This shaft links a micro servo's output gear to its position sensor, and is the output's lower journal. Heights in mm from the underside of the sensor's rotor, z up.

- Rotor: z 0 to 2.1, slot 0.96 wide; no lost motion allowed.
- Fixed bronze bush: bore 1.35, z 4.45 to 7.25. Its top face must take any push on the output.
- Loose gear: bore 1.35, z 7.69 to 10.52, end collar 1.93 across, turning on the shaft at up to about 2,100 rpm. It must not rub on the bush.
- Between bush and loose gear, a neighbouring wheel leaves room for 2.9 across.
- Output gear: underside z 10.6, socket 1.36 across to z 12.0, then 1.30 with flats 1.05 apart, up to a floor at z 13.7. The flats are parallel to the rotor's slot, and the joint is bonded.
- Bending at stall: 128 N mm at z 10.6.
- 200,000 a year, greased.

Bending sets the material. At 1.31 mm diameter, 128 N mm gives 128 / 0.221 mm³, about 580 MPa, so the shaft is 100Cr6 hardened to 56 HRC. That also suits a journal with a gear running on it.

The diameter leaves 0.04 mm of play in both 1.35 mm bores. A flange 2.2 mm across and 0.4 thick rests on the bush and takes the push. It also carries the loose gear, keeping it off the bush. Cold heading forms the flange from thin wire with hardly any waste; both sides of it are then ground.

The foot has flats 1.0 mm apart over 2.5 mm, 0.04 more than the rotor's slot, so the sensor follows without play. The upper end is a 1.25 mm tang with parallel flats over 1.7 mm, which sets the angle to the output gear. Both ends are pointed for blind assembly. Total length is 13.7 mm.

CAD program (CadQuery, mm):

```python
"""Sensor shaft."""

import cadquery as cq

RIB_T = 0.8
FIT = 0.05
LEAD_IN = 0.3
PLAY = 0.04
BREAK = 0.1
GREASE = 0.02
BUSH_Z = 15.5
BUSH_L = 2.8
SENSOR_BORE, SENSOR_TOP, FLANGE_D, FLANGE_T = 1.35, 24.75, 2.2, 0.4
SENSOR_FLATS, SENSOR_FLAT_L, TANG_D, TANG_L = 1.0, 2.5, 1.25, 1.7  # flats at the foot for the wiper, and on the tang for the output gear
SENSOR_D = SENSOR_BORE - PLAY
FLANGE_Z = BUSH_Z + BUSH_L + GREASE
POT_H = 3.4
POT_BUSH_H = 0.7
POT_Z = BUSH_Z - RIB_T - POT_BUSH_H - FIT
SENSOR_Z = POT_Z - POT_H + 0.5  # the underside of the wiper's rotor


def turned(points):
    """A round piece about Z, from the (diameter, z) corners of its half section."""
    return cq.Workplane("XZ").polyline([(d / 2, z) for d, z in points]).close().revolve(360, (0, 0, 0), (0, 1, 0))


def sensor_contour():
    """(diameter, z) along the sensor shaft: point, journal, thrust flange, the loose gear's axle, tang and point."""
    flange, length = FLANGE_Z - SENSOR_Z, SENSOR_TOP - SENSOR_Z
    return [(SENSOR_D - 2 * LEAD_IN, 0), (SENSOR_D, LEAD_IN), (SENSOR_D, flange), (FLANGE_D, flange), (FLANGE_D, flange + FLANGE_T), (SENSOR_D, flange + FLANGE_T),
            (SENSOR_D, length - TANG_L - BREAK), (TANG_D, length - TANG_L), (TANG_D, length - LEAD_IN), (TANG_D - 2 * LEAD_IN, length)]


length = SENSOR_TOP - SENSOR_Z
shaft = turned([(0, 0), *sensor_contour(), (0, length)])
for z, flat_l in ((0, SENSOR_FLAT_L), (length - TANG_L, TANG_L)):
    flats = (
        cq.Workplane("XY", origin=(0, 0, z))
        .rarray(SENSOR_FLATS + SENSOR_D, 1, 2, 1)
        .rect(SENSOR_D, 2 * SENSOR_D)
        .extrude(flat_l)
    )
    shaft = shaft.cut(flats)

result = shaft
```
